In our plotter a small motor lifts the pen by a belt and lets it sink by its own weight. You design what sits on the motor's shaft and winds the belt up.

Distances run forward from the motor's flange.
- Shaft: 5 mm, ending at 16 mm, with a flat 2 mm from its axis. The motor's pilot ends at 2 mm.
- Belt: GT2, 6 mm wide, its middle at 12 mm. Its smooth back is 0.38 mm from its pitch line and faces the shaft. It should hang with the pitch line 6.4 mm beside the axis, straight down to the side of the slide's post.
- Stroke: 14 mm, at 60 mm/s.
- Room: it passes through a 22.3 mm hole in the plate that carries the motor, 5 mm thick.

The pen slide weighs up to 1.8 N. A jammed slide sees 44 N. The belt's end must not creep, and a technician must be able to renew the belt. 500 a year.

A stroke of 14 mm is only 14 / 6.38 = 2.2 rad, about a third of a turn. So the belt needn't mesh: its end can be clamped to a plain drum and wound on, back inward.

The drum is turned from 6061 aluminium bar. Its 12 mm seat plus 0.38 mm of belt back puts the pitch line at 6.38 mm. The seat is 7 mm wide for the 6 mm belt, between a 13 mm hub and a 1 mm flange of the same diameter that keep the belt from walking off.

The bore is reamed to 5.03 mm to slide on without wobble. Two radial M3 threads face the shaft's flat, so neither screw can slip round. One is in the hub and fixes the drum. The other is in the middle of the seat, where a long screw goes through the belt and a nut clamps it. The wall there is 3.5 mm, seven turns of thread.

CAD program (FreeCAD, mm):

```python
"""Lift drum. The lift belt is clamped to it and winds on, back inward. Both screws bear on the shaft's flat.
z = 0 is the drum's rear face, 2.5 mm forward of the motor's flange, and z runs forward."""

import FreeCAD as App
import Part
from FreeCAD import Vector

LEAD_IN = 0.3
PULLEY_HUB = 6
PULLEY_FACE = 7
PULLEY_FLANGE = 1
PULLEY_MID = PULLEY_HUB + PULLEY_FACE / 2
DRUM_D = 13
DRUM_SEAT = 12
DRUM_BORE = 5.03


def turned(outline):
    """A solid of revolution about z from its (radius, z) corners."""
    points = [Vector(r, 0, z) for r, z in outline]
    face = Part.Face(Part.makePolygon(points + points[:1]))
    return face.revolve(Vector(0, 0, 0), Vector(0, 0, 1), 360)


def drum_outline():
    rim, seat, bore, rise, top = DRUM_D / 2, DRUM_SEAT / 2, DRUM_BORE / 2, PULLEY_HUB + PULLEY_FACE, PULLEY_HUB + PULLEY_FACE + PULLEY_FLANGE
    return [(bore, LEAD_IN), (bore + LEAD_IN, 0), (rim - LEAD_IN, 0), (rim, LEAD_IN), (rim, PULLEY_HUB), (seat, PULLEY_HUB), (seat, rise), (rim, rise), (rim, top), (bore, top)]


SET_SCREW_PLACE = Vector(0, 0, PULLEY_HUB / 2)  # on the shaft's flat
DRUM_SCREW_PLACE = Vector(0, 0, PULLEY_MID)

drum = turned(drum_outline())
for place in (SET_SCREW_PLACE, DRUM_SCREW_PLACE):
    drum = drum.cut(Part.makeCylinder(3 / 2, DRUM_D, place, Vector(0, 1, 0)))

result = drum
Part.show(result)
```
